- Holds a temperature probe in the water inlet of a plate heat exchanger.
- Datum: the outer face of the exchanger's stainless front cover, 2 thick, with an 18.0 hole on the probe's axis.
- The cover goes through a copper-brazing furnace with the whole pack; the boss must come out of it tight.
- Probe: M10 × 1 thread, 8 long; its stem is 4 across and reaches 28 from its hexagon. It seals on a copper washer 10 × 14 × 1.5.
- Foam 8 thick will cover the cover's face, notched 22 wide for the boss. The washer must sit outside the foam.
- Water or glycol at 5 to 40 °C and low pressure; tightening by hand spanner.
- One per unit, 3,000 a year.

A small round part that must survive the furnace and then stay in water is best turned from stainless bar; 304 brazes together with the cover.

A foot of 17.9 enters the 18.0 hole. The gap of 0.1 on the diameter draws the copper in. The foot is 1.9 long, just short of the cover's inner face. Above it the body widens to 22, which gives a shoulder 2 wide that sets the height and fills the foam's notch.

The body stands 10 high, so its sealing face lies 2 beyond the foam, and the 14 mm washer rests fully on it. The M10 × 1 thread runs right through, which lets the probe's stem pass into the water and leaves no blind hole to hold dirt. Behind its washer the probe's thread goes 6.5 deep.

CAD program (FreeCAD, mm):

```python
"""Sensor boss."""

import FreeCAD as App
import Part
from FreeCAD import Vector

M10 = 10  # ISO 261: diameter
BREAK = 0.3
COVER_T = 2
COVER_HOLE = 18
NOZZLE_D = 22
NOZZLE_FOOT = COVER_T - 0.1
SENSOR_BOSS_L = 10
BRAZE_GAP = 0.1

bore_r = M10 / 2
boss_r = NOZZLE_D / 2
foot_r = (COVER_HOLE - BRAZE_GAP) / 2

# The foot stands in a cover's hole; the tapped bore goes right through.
profile = [
    (bore_r + BREAK, SENSOR_BOSS_L),
    (boss_r - BREAK, SENSOR_BOSS_L),
    (boss_r, SENSOR_BOSS_L - BREAK),
    (boss_r, 0),
    (foot_r, 0),
    (foot_r, -NOZZLE_FOOT),
    (bore_r, -NOZZLE_FOOT),
    (bore_r, SENSOR_BOSS_L - BREAK),
]
points = [Vector(r, 0, z) for r, z in profile]
face = Part.Face(Part.makePolygon(points + points[:1]))

result = face.revolve(Vector(0, 0, 0), Vector(0, 0, 1), 360)
Part.show(result)
```
